- Closes the underside of a robot's base and carries the supply's circuit board inside it.
- Datum: the base's underside, which stands flat on a mounting plate. Nothing may project below it.
- Recess in the base: 152 mm across, 4 mm deep, around a 130 mm opening. Six M3 threads on a 141 mm circle, from 0° in steps of 60°.
- A rubber gasket lies between, 0.8 mm thick when squeezed.
- Board: 100 mm across, on four M3 tapped spacers 12 mm high, on an 88 mm circle at 45° and every 90°.
- Only the board's weight and the gasket's pressure load it. IP65.
- 200 a year.

This is a flat disc with ten holes, so it is cut by laser from 5052 sheet, with no tooling, and countersunk. The alloy resists damp without paint.

Thickness is set from both sides. The recess leaves 4 - 0.8 = 3.2 mm, and a 3 mm sheet stays 0.2 mm clear of the mounting plate. An M3 countersink is 1.7 mm deep. A 2 mm sheet would keep only 0.3 mm of metal under it, while 3 mm keeps 1.3 mm.

The disc is 151 mm across, which gives 0.5 mm of play all round in the recess. All ten holes are countersunk from below, so that no head stands out. The four on the 88 mm circle lie inside the gasket and open into the sealed space, so their screws need seals of their own.

CAD program (build123d, mm):

```python
"""Base cover, as it lies in the base. z = 0 is its lower face, 0.2 mm above the base's underside."""

import math
from dataclasses import dataclass
from functools import cache
from build123d import *

PITCH = {2: 0.4, 2.5: 0.45, 3: 0.5, 4: 0.7, 5: 0.8, 6: 1, 8: 1.25, 10: 1.5, 12: 1.75}
CLEAR = {2: 2.4, 2.5: 2.9, 3: 3.4, 4: 4.5, 5: 5.5, 6: 6.6, 8: 9, 10: 11}
SUNK_HEAD = 2.24  # ISO 10642: head over thread
DRILL_POINT = 118
COVER_D = 151
COVER_T = 3
COVER_PCD = 141
BASE_BOARD_PCD = 88
X = Vector(1, 0, 0)
Z = Vector(0, 0, 1)
UP = (Align.CENTER, Align.CENTER, Align.MIN)


def frame(origin, z_dir, x_dir):
    return Location(Plane(origin, x_dir=x_dir, z_dir=z_dir))


def tan(degrees):
    return math.tan(math.radians(degrees))


def section(*corners):
    """Half section of a round piece as (radius, z), from corners (diameter, z) or (diameter, z, chamfer)."""
    points, out = [Vector(c[0] / 2, c[1]) for c in corners], []
    for k, corner in enumerate(corners):
        here, neighbours = points[k], (points[k - 1], points[(k + 1) % len(points)])
        out += [here + (p - here).normalized() * corner[2] for p in neighbours] if len(corner) == 3 else [here]
    return [(round(p.X, 4), round(p.Y, 4)) for p in out]


def profile(points, rounds=()):
    """The sketch of a half section; rounds: (corner, radius)."""
    with BuildSketch(Plane.XZ) as sketch:
        Polygon(*points, align=None)
        for corner, radius in rounds:
            fillet(sketch.vertices().sort_by_distance(Vector(*corner))[0], radius)
    return sketch.sketch


def turned(points):
    with BuildPart() as piece:
        revolve(profile(points), Axis.Z)
    return piece.part


def spaced(count, start=0):
    return [start + k * 360 / count for k in range(count)]


def on_face(pcd, turns, z, looks=1):
    """Places on a bolt circle; their z points out of the face, which looks along +z or -z."""
    return [Rot(0, 0, turn) * frame((pcd / 2, 0, z), Z * looks, X) for turn in turns]


@dataclass
class Holes:
    """A pattern of like holes. kind: "drill", "tap" or "ream"; sink: a countersink's diameter; well: a counterbore's diameter and depth."""

    name: str
    places: list
    kind: str
    d: float
    depth: float
    blind: bool = False
    sink: float = 0
    well: tuple = ()
    fine_pitch: float = 0

    @property
    def pitch(self):
        return self.fine_pitch or PITCH[self.d]

    @property
    def drill_d(self):
        return round(self.d - self.pitch, 2) if self.kind == "tap" else round(self.d - 0.2, 1) if self.kind == "ream" else self.d

    @property
    def drill_depth(self):
        return self.depth + (2 * self.pitch if self.kind == "tap" else 1.0 * (self.kind == "ream"))

    def moved(self, place):
        return Holes(**{**vars(self), "places": [place * p for p in self.places]})

    def cutter(self):
        wide = self.well[0] if self.well else self.d
        mouth = [(self.sink + 2, 1), (wide, (wide - self.sink) / 2)] if self.sink else [(wide, 1)]
        if self.well:
            mouth += [(wide, -self.well[1]), (self.d, -self.well[1])]
        end = [(0, -self.depth)]
        if self.blind:
            point = self.drill_depth + self.drill_d / 2 / tan(DRILL_POINT / 2)
            end = [(self.drill_d, -self.depth), (self.drill_d, -self.drill_depth), (0, -point)]
        return turned(section((0, 1), *mouth, (self.d, -self.depth), *end))


def drill(patterns):
    for holes in patterns:
        cutter = holes.cutter()
        with Locations(*holes.places):
            add(cutter, mode=Mode.SUBTRACT)


def cover_holes():
    return [
        Holes("cover screws", on_face(COVER_PCD, spaced(6), 0, -1), "drill", CLEAR[3], COVER_T, sink=SUNK_HEAD * 3),
        Holes("standoff screws", on_face(BASE_BOARD_PCD, spaced(4, 45), 0, -1), "drill", CLEAR[3], COVER_T, sink=SUNK_HEAD * 3),
    ]


@cache
def make_base_cover():
    with BuildPart() as cover:
        Cylinder(COVER_D / 2, COVER_T, align=UP)
        drill(cover_holes())
    return cover.part


result = make_base_cover()
```
